Three wheels stand one behind the other in a robot's gear case. This gear links a 400 W motor to the furthest of them, well beyond the end of the motor's shaft.

Positions are from the motor's flange face.

- Shaft 14 mm, from an 18 mm shoulder at 4 mm to its end at 29.5 mm, with an M5 thread. Key 5 by 5 by 20 mm, 2 mm proud.
- Driven wheel: 75 teeth, module 1.5, 20°, hardened, teeth from 43 to 53 mm, axis 78.75 mm away.
- On that same axis a wheel of 105 mm turns between 31 and 41 mm. The gear is pushed in past it with the motor, through a 70 mm hole.
- Free depth, for the end screw's head and washer too: 57 mm within 71 mm of the wheel's axis, where a reducer's screws stand, and 70 mm outside that.
- Peak 3.8 N m, both ways, up to 4200 rpm, in grease.
- Yearly need: 300.

The awkward part is the reach: the teeth must work 13 mm and more beyond the shaft's end. I make gear and extension one piece. A 26 mm hub runs from the shaft's shoulder at 4 mm out to the teeth at 43 mm. A long M5 through the bore, with a washer on the far end, clamps it all to the shoulder.

The centre distance gives 30 teeth and a tip diameter of 48 mm. On its way in it passes the 105 mm wheel with 78.75 − 52.5 − 24 = 2.25 mm to spare. The slimmer hub then runs 13 mm clear of it.

Tooth load is small, 3.8 / 0.0225 = 170 N. Hung 18 mm past the shaft it bends the hub by about 2 MPa. Hardness is wanted for wear against the hardened wheel, so it is 16MnCr5: turned, hobbed, broached and case-hardened, with the 14 mm bore ground last to run true.

The part in build123d (millimetres):

```python
"""J4 pinion."""

import functools
import math
from collections import namedtuple
from build123d import *

BASE = Location()
UP = (Align.CENTER, Align.CENTER, Align.MIN)


def polar(r, angle):
    return r * math.cos(math.radians(angle)), r * math.sin(math.radians(angle))


@functools.cache
def hole_shape(d, depth, thread, thread_depth, blind, point):
    tip = d / 2 / math.tan(math.radians(point / 2)) if blind else 0
    wide = (thread or d) / 2
    step = [(wide, -thread_depth), (d / 2, -thread_depth), (d / 2, -depth)] if thread and blind else [(wide, -depth)]
    outline = Wire.make_polygon([(r, 0, z) for r, z in [(0, 0), (wide, 0), *step, (0, -depth - tip)]])
    return Solid.revolve(Face(outline), 360, Axis.Z)


def drill(holes):
    """Cuts these holes in the part being built."""
    for size in sorted({h.d for h in holes}):
        add([hole_shape(*h[1:7]).moved(h.mouth) for h in holes if h.d == size], mode=Mode.SUBTRACT)


def turned(profile, place=BASE, mode=Mode.ADD):
    """Revolves an outline of (radius, height) about the z of that place."""
    plane = Plane(place * Rot(90, 0, 0))
    with BuildSketch(plane) as section:
        with BuildLine():
            Polyline(*profile, close=True)
        make_face()
    revolve(section.sketch, axis=Axis(place.position, Plane(place).z_dir), mode=mode)


Servo = namedtuple("Servo", "name frame flange pilot pilot_height circle screw shaft shoulder shaft_end end_screw stator brake cap_d cap socket grams")
WRIST_MOTOR = Servo("AC servo motor 80 frame, 220 V 400 W 1.27 N m, 5000 rpm at most, 24 V brake, absolute encoder", 80, 8, 70, 3, 90, 5, 14, 4, 30, 5, 86, 38, 62, 28, 14, (1400, 350, 450, 150))
KEYS = {12: (4, 4, 2.5), 14: (5, 5, 3), 19: (6, 6, 3.5), 22: (6, 6, 3.5), 25: (8, 5, 3.1)}
MODULE, PRESSURE_ANGLE, BACKLASH = 1.5, 20, 0.08
Spur = namedtuple("Spur", "teeth bore face hubs keyed lip", defaults=(0,))  # face: from, to; hubs: diameter, from, to; lip: a shoulder in the bore, for a bearing


def keyway_top(shaft):
    _, height, depth = KEYS[shaft]
    return shaft / 2 - depth + height + 0.3


def cut_keyway(shaft, z0, z1):
    with Locations((0, 0, z0)):
        Box(keyway_top(shaft), KEYS[shaft][0], z1 - z0, align=(Align.MIN, Align.CENTER, Align.MIN), mode=Mode.SUBTRACT)


def half_gap(teeth, r):
    """Half the angle between two involute teeth at that radius."""
    pitch, involute = MODULE * teeth / 2, lambda a: math.tan(a) - a
    angle = math.radians(PRESSURE_ANGLE)
    return math.degrees(math.pi / 2 / teeth + BACKLASH / 2 / pitch + involute(math.acos(min(pitch * math.cos(angle) / r, 1))) - involute(angle))


def spur_radii(teeth):
    """Root, start of the flank, pitch and tip."""
    return [MODULE * (teeth / 2 + k) for k in (-1.25, -0.95, 0, 1)]


def spur_blank(gear):
    """The turned blank's outside, from one end to the other."""
    steps = sorted([(2 * spur_radii(gear.teeth)[3], *gear.face), *gear.hubs], key=lambda s: s[1])
    return [(d / 2, z) for d, z0, z1 in steps for z in (z0, z1)]


def spur_bore(gear):
    r, z0, z1 = gear.bore / 2, spur_blank(gear)[0][1], spur_blank(gear)[-1][1]
    low = [(r - 1.5, z0), (r - 1.5, z0 + gear.lip), (r, z0 + gear.lip)] if gear.lip else [(r + 0.3, z0), (r, z0 + 0.3)]
    return [*low, (r, z1 - 0.3), (r + 0.3, z1)]


J4_PINION = Spur(30, 14, (43, 53), [(26, WRIST_MOTOR.shoulder, 43)], True)  # z as on the motor
gear = J4_PINION
holes = ()

root, *flank = spur_radii(gear.teeth)
outside = spur_blank(gear)
down, up = ([polar(r, side * half_gap(gear.teeth, r)) for r in (*flank[:2], flank[2] + 0.2)] for side in (-1, 1))
with BuildSketch() as gap:
    with BuildLine():
        ThreePointArc(*down[::-1])
        ThreePointArc(down[0], (root, 0), up[0])
        ThreePointArc(*up)
        Polyline(up[2], (flank[2] + 1, 0), down[2])
    make_face()
with BuildPart() as part:
    with BuildSketch(Plane.XY.offset(gear.face[0])):
        Circle(flank[2])
        with PolarLocations(0, gear.teeth, 180 / gear.teeth):
            add(gap.sketch, mode=Mode.SUBTRACT)
    extrude(amount=gear.face[1] - gear.face[0])
    for d, z0, z1 in gear.hubs:
        with Locations((0, 0, z0)):
            Cylinder(d / 2, z1 - z0, align=UP)
    turned([(0, outside[0][1]), *spur_bore(gear), (0, outside[-1][1])], mode=Mode.SUBTRACT)
    if gear.keyed:
        cut_keyway(round(gear.bore), outside[0][1], outside[-1][1])
    drill(holes)

result = part.part
```
